- Joins a palletizing robot's outer link to the turning output of its elbow reducer.
- Datum: the output's lower face, 160 mm across, with eighteen M10 threads 19 deep on a 130 mm circle.
- Fixed parts around it: reducer case 186 mm across, ending 10 mm above the datum; its flange 221 mm across, from 33 mm up; screw heads under the flange out to 220 mm, down to 23 mm up; the housing's underside 48 mm up.
- Link: S355 steel tube 140 mm wide and 120 high with 5 mm walls, centred 34 mm below the datum, to be welded on; so are four 6 mm ribs along its sides, 40 mm over and under its middle.
- Underneath: a sheet cover 226 mm across, on four M4 screws on a 214 mm circle.
- Tilting moment: 1.5 kN m at rest, 6.2 kN m in an emergency stop.
- New grease enters from below, into three 16 mm bores in the output on an 80 mm circle, and must not leak.
- 100 a year.

The link hangs beside and below the reducer, so the hub is a barrel with a closed web: S355 bar, 230 mm across and 134 high, with its seat, pilot and upper bores finished after welding. The tube meets it within its height, but the tube's upper wall lands on the barrel's rim, which is only 3.5 mm thick. So the tube's sides and the ribs must carry the moment. Under 6.2 kN m the two sides alone, over the 114 mm below the rim, would see 6 × 6,200,000 / (2 × 5 × 114²) = 286 MPa, under S355's 355, and the ribs relieve them.

The 20 mm web bolts to the output. Under 6.2 kN m the hardest loaded screw sees 4 × 6.2 / (18 × 0.13) = 10.6 kN, little for an M10.

Above the seat the bore opens in steps: 160 mm as a pilot, 192 round the case, 223 round the flange and its screws. The rim ends 11 mm under the housing and overlaps the flange's edge, which hides the screws.

For grease, a sump 104 mm across and 5 deep joins the three bores. A nipple thread enters through the web's centre, and an O-ring step surrounds the sump, inside the screw circle. The 200 mm bore below leaves room for tools, and four M4 threads round it hold the cover.

The model, in CadQuery:

```python
"""Elbow hub. z = 0 is the barrel's lower end; the datum, the output's lower face, lies on the seat at z = 97."""

import math
import cadquery as cq

PITCH = {3: 0.5, 4: 0.7, 5: 0.8, 6: 1, 8: 1.25, 10: 1.5, 12: 1.75}
CLEAR = {3: 3.4, 4: 4.5, 5: 5.5, 6: 6.6, 8: 9, 10: 11, 12: 13.5}
ELBOW_D = 230
ELBOW_Z = 1742
ELBOW_GAP = 11
REDUCER_PILOT = 186
REDUCER_FLANGE = 221
OUTPUT_D, OUTPUT_DROP, OUTPUT_CIRCLE, OUTPUT_BOLTS = 160, 48, 130, 18
HUB_COVER_THREAD = 8
SUMP_D = 104
SUMP_H = 5
SUMP_SEAL = 108
NIPPLE_THREAD = 10
FACE_CORD = 2
FACE_STEP_H = 1.6
HUB_H = 134
HUB_WEB = 20
HUB_COVER_CIRCLE = 214
HUB_Z = ELBOW_Z - ELBOW_GAP - HUB_H
HUB_SEAT = ELBOW_Z - OUTPUT_DROP - HUB_Z


def polar(radius, degrees):
    return radius * math.cos(math.radians(degrees)), radius * math.sin(math.radians(degrees))


def circle_of(diameter, count, start=0):
    return [polar(diameter / 2, start + 360 * k / count) for k in range(count)]


def bore(body, points, d, depth):
    return body.pushPoints(points).circle(d / 2).cutBlind(depth)


def tap(body, points, d, depth):
    """A blind tapped hole, drilled three pitches deeper."""
    body = bore(body, points, d, depth)
    return bore(body, points, round(d - PITCH[d] + 0.01, 1), depth + 3 * PITCH[d])


def broken(points):
    """A turned outline (r, z); a third number is that corner's chamfer."""
    out = []
    for before, (r, z, *size), after in zip(points[-1:] + points[:-1], points, points[1:] + points[:1]):
        for other in (before, after) if size else ():
            share = size[0] / math.dist((r, z), other[:2])
            out.append((r + (other[0] - r) * share, z + (other[1] - z) * share))
        out += [] if size else [(r, z)]
    return out


OUTPUT_HOLES = circle_of(OUTPUT_CIRCLE, OUTPUT_BOLTS)
HUB_COVER_HOLES = circle_of(HUB_COVER_CIRCLE, 4, 45)
HUB_RIM, HUB_RIM_H, HUB_ROOM, HUB_PILOT_H, HUB_BORE = REDUCER_FLANGE + 2, 17, REDUCER_PILOT + 6, 6, 200
HUB_OUTLINE = [(HUB_BORE / 2, 0, 1), (ELBOW_D / 2, 0, 1), (ELBOW_D / 2, HUB_H, 0.5), (HUB_RIM / 2, HUB_H, 0.5), (HUB_RIM / 2, HUB_H - HUB_RIM_H),
               (HUB_ROOM / 2, HUB_H - HUB_RIM_H, 1), (HUB_ROOM / 2, HUB_SEAT + HUB_PILOT_H), (OUTPUT_D / 2, HUB_SEAT + HUB_PILOT_H, 1), (OUTPUT_D / 2, HUB_SEAT),
               (SUMP_SEAL / 2 + FACE_CORD, HUB_SEAT), (SUMP_SEAL / 2 + FACE_CORD, HUB_SEAT - FACE_STEP_H), (SUMP_D / 2, HUB_SEAT - FACE_STEP_H),
               (SUMP_D / 2, HUB_SEAT - SUMP_H), (0, HUB_SEAT - SUMP_H), (0, HUB_SEAT - HUB_WEB), (HUB_BORE / 2, HUB_SEAT - HUB_WEB)]

hub = cq.Workplane("XZ").polyline(broken(HUB_OUTLINE)).close().revolve(360, (0, 0, 0), (0, 1, 0))

hub = hub.copyWorkplane(cq.Workplane("XY", origin=(0, 0, HUB_SEAT - HUB_WEB)))
hub = bore(hub, OUTPUT_HOLES, CLEAR[10], HUB_WEB)
# grease inlet
hub = bore(hub, [(0, 0)], 6, NIPPLE_THREAD)
hub = bore(hub, [(0, 0)], 6 - PITCH[6], HUB_WEB)

hub = hub.copyWorkplane(cq.Workplane("XY"))
hub = tap(hub, HUB_COVER_HOLES, 4, HUB_COVER_THREAD)

result = hub
```
